A steering tiller hinges between two upright ears, 72 mm apart, on top of a steering shaft. Sizes are from the hinge's centre, x forward and z up. The hinge pin is 25 mm. The ears sit against the sides of a steel block 60 mm square in side view, centred at 0, -85. Two 16 mm round posts between the ears stop the tiller, at -12, 59 and at -40, -45. A proximity switch with an M12 × 1 thread and an 18 mm nut sits at -70.5, 19. A gas spring of 400 N is held by an M6 shoulder screw, threaded for 11 mm, at -18, -90. An operator may shove the grips, 0.85 m from the hinge, with 300 N, which puts about 5 kN on a post, as it bears on the tiller 50 mm along from the hinge, shared by both ears. Outdoors; 400 a year.

Six points have to be joined in one plane, so I draw a circle round each and wrap the outline about them: 36 mm radius at the hinge, 16 mm at the posts and the switch, 15 mm at the gas spring. That leaves 23.5 mm of steel round the pin's hole and seats the switch's nut fully.

Laser-cut S355 of 12 mm gives the shoulder screw's 11 mm thread its full depth, so no nut is needed behind it, where the block is. The M12 × 1 thread for the switch is also cut in the plate. The posts butt against the inner faces and need no holes.

At its lower front corner the outline lies 8 mm inside the block's edges, which leaves a ledge for the fillet weld. The pin's hole is reamed with its twin's after welding, so the hinge runs true. Both ears are alike, though one carries the switch and the other the spring.

CAD program (build123d, mm):

```python
"""Fork ear, drawn in side view: x forward, y up, the origin on the floor under the machine's front axle. The hinge's centre lies at -1720, 735."""

from functools import cache
from math import acos, atan2, cos, degrees, dist, radians, sin
from build123d import *

PLATE = 12
STEER_X = -1720
FORK_BLOCK = 60
FORK_Z = (620, 680)
TILLER_HINGE = (-1720, 735)
TILLER_TUBE = (50, 50, 3)
TILLER_RAKE = 135
TILLER_RANGE = 60
GAS_FOOT = (-1738, 645)
SENSOR = (12, 1, 40)
SENSOR_R = 73
POST_D = 16
LINK_PIN = 25


def polar(r, angle, about=(0, 0)):
    return about[0] + r * cos(radians(angle)), about[1] + r * sin(radians(angle))


def turned_about(point, angle, about=(0, 0)):
    return polar(point[1], angle + 90, polar(point[0], angle, about))


def heading(a, b):
    return degrees(atan2(b[1] - a[1], b[0] - a[0]))


TILLER_POSTS = [turned_about((50, s * (TILLER_TUBE[0] + POST_D) / 2), a, TILLER_HINGE) for s, a in ((-1, TILLER_RAKE), (1, TILLER_RAKE + TILLER_RANGE))]
SENSOR_AT = polar(SENSOR_R, TILLER_RAKE + TILLER_RANGE / 2, TILLER_HINGE)


def band(*circles):
    """The outline that runs anticlockwise round circles (x, y, r): r = 0 is a corner, a negative r a hollow."""
    runs = []
    for a, b in zip(circles, circles[1:] + circles[:1]):
        normal = heading(a, b) - degrees(acos((a[2] - b[2]) / dist(a[:2], b[:2])))
        runs.append((Vector(polar(a[2], normal, a)), Vector(polar(b[2], normal, b))))
    edges = []
    for (start, end), (following, _) in zip(runs, runs[1:] + runs[:1]):
        edges.append(Edge.make_line(start, end))
        if (following - end).length > 1e-6:
            edges.append(Edge.make_tangent_arc(end, (end - start).normalized(), following))
    add(Face(Wire(edges)))


def holes(d, *places):
    with Locations(*[p[:2] for p in places]):
        Circle(d / 2, mode=Mode.SUBTRACT)


@cache
def make_fork_ear():
    front = STEER_X + FORK_BLOCK / 2 - 8
    with BuildPart() as ear:
        with BuildSketch():
            band((front - 5, FORK_Z[0] + 13, 5), (*TILLER_HINGE, 36), (*TILLER_POSTS[0], 16), (*SENSOR_AT, 16), (*TILLER_POSTS[1], 16), (*GAS_FOOT, 15))
            holes(LINK_PIN, TILLER_HINGE)
            holes(6, GAS_FOOT)
            holes(SENSOR[0], SENSOR_AT)
        extrude(amount=PLATE)
    return ear.part


result = make_fork_ear()
```
